A straight leg between a drone's box and its skid, leaning 17° inward. Distances run up the leg from its lower end.

- The skid's fitting takes the first 23 mm in a 30.2 mm bore, with an M4 bolt at 11, in the plane of the lean.
- Slit collars of 30.0 to 30.1 mm bore, sprung open to slide on, sit at 90.7 (brace), 136.7 (wheel's cross tube), 292.5 (upper cross tube) and 636.6 (tank). Each is located by a 2.9 mm tapping screw: the brace's runs fore and aft, the others in the plane of the lean, the tank's at 634.1.
- The box's socket, bore 30.2, takes the top 37 mm up to a stop at 840.4.

A 2 g landing pushes up 240 N at the skid, 90 mm outside the upper cross tube. A rut puts up to 75 N m, fore and aft, on the collar at 136.7. Wet, with pesticide. 400 a year.

Collars all along the leg have to slide over it, so it must be one plain tube of 30 mm. It is sawn to 840.4 mm from 6061-T6 and anodised.

With a 1 mm wall the section modulus is 639 mm³. Landing puts 240 N x 90 mm = 21.6 N m on it at the upper cross tube: 34 MPa, or about 100 at the edge of the pilot hole.

The rut is worse. Its 75 N m would give 117 MPa if one side of the collar took it all. The brace's pilot hole lies in that plane, 46 mm lower, and could triple the stress there past yield. The moment splits up and down the leg, so this spot needs a test before the wall is released.

Pilot holes are 2.2 mm through both walls, and the bolt's hole is 4.2.

The model, in build123d:

```python
"""Rear leg."""

import math
from collections import namedtuple
from build123d import *

ARM_Z = 893
ARM_D = 40
BOX_H = 60
FLOOR_T = 1.5
DECK_Z = ARM_Z - BOX_H / 2
FLOOR_Z = DECK_Z - FLOOR_T
KEY_HOLE = 2.9
LEG_D = 30
TUBE_WALL = 1
LEG_LEAN = 17
SKID_Z = 33
UPPER_Z, LOWER_Z, BRACE_Z, HANGER_Z = 329, 180, 136, 658
Tee = namedtuple("Tee", "tube branch rise low high ring stop length bolt pad back thread")
SKID_TEE = Tee(LEG_D, 36, 0, -19, 19, 38, 17, 40, 28, 18.6, 18.5, 4)
TUBE_BOLT_PLAY = 0.2
PILOT_D = 2.2
HANGER_PIN = (18.6, 0, -2.5)  # seat of the screw that sets a hanger's height and turn on its leg
SHOE_STOP = 9
X, Y, Z = Vector(1, 0, 0), Vector(0, 1, 0), Vector(0, 0, 1)
UP = (Align.CENTER, Align.CENTER, Align.MIN)
CUT = Mode.SUBTRACT


def cos(degrees):
    return math.cos(math.radians(degrees))


def place(at, z=Z, x=None):
    return Plane(at, x_dir=x, z_dir=z).location


def boss(at, axis, d, length, mode=Mode.ADD):
    with Locations(place(at, axis)):
        Cylinder(d / 2, length, align=UP, mode=mode)


def hole(at, axis, d, depth):
    boss(at, axis, d, depth, CUT)


def key_hole(x, d=4):
    """For a key screw; this leg has none."""
    hole((x, 0, ARM_D / 2 - 4), Z, d, 8)


def tube(d, wall, length, holes=(), keys=(), pilots=()):
    """Along x from 0; bolt holes (place, size) run along y, the pilot holes of tapping screws each along its own way."""
    with BuildPart() as part:
        boss((0, 0, 0), X, d, length)
        hole((0, 0, 0), X, d - 2 * wall, length)
        for x, size in holes:
            hole((x, -d, 0), Y, size, 2 * d)
        for x in keys:
            key_hole(x, KEY_HOLE)
        for x, way in pilots:
            hole(X * x - way * d, way, PILOT_D, 2 * d)
    return part.part


LEG_L = (FLOOR_Z - SKID_Z) / cos(LEG_LEAN) - SKID_TEE.stop - SHOE_STOP


def end_holes(sizes, length):
    return [(x, sizes.thread + TUBE_BOLT_PLAY) for x in (sizes.bolt - sizes.stop, length - sizes.bolt + sizes.stop)]


def leg_sizes(*cross_heights):
    pilots = [((z - SKID_Z) / cos(LEG_LEAN) - SKID_TEE.stop, Z if z == BRACE_Z else Y) for z in (BRACE_Z, *cross_heights)]
    pilots.append(((HANGER_Z - SKID_Z) / cos(LEG_LEAN) - SKID_TEE.stop + HANGER_PIN[2], Y))
    return LEG_D, TUBE_WALL, LEG_L, end_holes(SKID_TEE, LEG_L)[:1], (), pilots


result = tube(*leg_sizes(UPPER_Z, LOWER_Z))
```
